The closing force of our door closer is set by moving a spring collar along the barrel. This screw moves it, turned by a key from outside; clockwise must push the collar inward, away from the plug.

Datum is the floor of a recess in the inner face of the aluminium end plug, 18.5 mm across and 4 mm deep. From there outward, the plug has a 13.2 mm seal bore 2.7 mm deep for a 10x2 O-ring, its mouth chamfered to 14.1 mm at the datum, then a 10.2 mm hole. Its outer face is 6 mm from the datum.

The collar is 5 mm thick, is tapped M8x1.25 in whichever hand you choose, and can't turn. It needs 21.5 mm of travel with a positive stop at each end, and must not jam against the plug. The springs push it toward the plug with up to 3,830 N. The inner spring leaves a 12 mm bore round the screw. 50,000 a year.

A right-hand thread would draw the collar toward the key, so this one is left-handed.

The screw is cold-headed from 23MnB4, turned at its undercut and clip groove, thread rolled, and zinc-plated. An 18 mm flange bears on the recess's floor and spreads the springs' 3,830 N over about 98 mm² of aluminium: 39 MPa. It is 4.5 mm thick, so it stands 0.5 mm out of the recess, and the collar stops on steel before it reaches the plug.

An undercut 6.3 mm in diameter behind the flange lets the collar run right up to it. That is the weakest section: 3,830/31 = 123 MPa in compression.

The other stop is the screw's own end, riveted over to 10 mm after the collar is on; it still fits inside the inner spring.

The 10 mm stem passes the seal and stands 3.5 mm out of the plug. A groove takes an E-clip, which only keeps the screw in place, and the socket takes a 5 mm hexagon key.

CAD program (CadQuery, mm):

```python
"""Power screw. Takes a 5 mm hexagon key; its left-hand thread adds power when turned clockwise, until the collar meets the riveted end"""

import math

import cadquery as cq

PLUG_L = 10
STEM_D = 10
STEM_L = 9.5
THRUST_D = 18
THRUST_L = 4.5
RECESS_L = 4
UNDERCUT_D, UNDERCUT_L = 6.3, 2  # takes the thread's run-out away, so that the collar reaches the flange
CLIP_GROOVE_D, CLIP_T, CLIP_Z = 8, 1, PLUG_L - RECESS_L + 0.3  # E-clip DIN 6799 8
POWER_THREAD = 8
POWER_KEY = 5
KEY_PLAY = 0.06
COLLAR_T = 5
POWER_TRAVEL = 21.5
STOP_D, STOP_L, STOP_Z = 10, 2, -THRUST_L - COLLAR_T - POWER_TRAVEL
riveted = True

stem = cq.Workplane("XY").circle(STEM_D / 2).extrude(STEM_L).faces(">Z").edges().chamfer(0.7)
flange = cq.Workplane("XY").circle(THRUST_D / 2).extrude(-THRUST_L)
thread = cq.Workplane("XY").circle(POWER_THREAD / 2).extrude(STOP_Z)

end = cq.Workplane("XY", origin=(0, 0, STOP_Z))
if riveted:
    end = end.circle(STOP_D / 2).extrude(-STOP_L)
else:
    end = end.circle(POWER_THREAD / 2).extrude(-STOP_L * (STOP_D / POWER_THREAD) ** 2)
    end = end.faces("<Z").edges().chamfer(0.7)

key_socket = (
    cq.Workplane("XY", origin=(0, 0, STEM_L))
    .polygon(6, (POWER_KEY + KEY_PLAY) / math.cos(math.pi / 6))
    .extrude(-POWER_KEY)
)
clip_groove = (
    cq.Workplane("XY", origin=(0, 0, CLIP_Z))
    .circle(STEM_D)
    .circle(CLIP_GROOVE_D / 2)
    .extrude(CLIP_T + 0.05)
)
undercut = (
    cq.Workplane("XY", origin=(0, 0, -THRUST_L))
    .circle(STEM_D)
    .circle(UNDERCUT_D / 2)
    .extrude(-UNDERCUT_L)
)

screw = (
    stem.union(flange)
    .union(thread)
    .union(end)
    .cut(key_socket)
    .cut(clip_groove)
    .cut(undercut)
)

result = screw
```
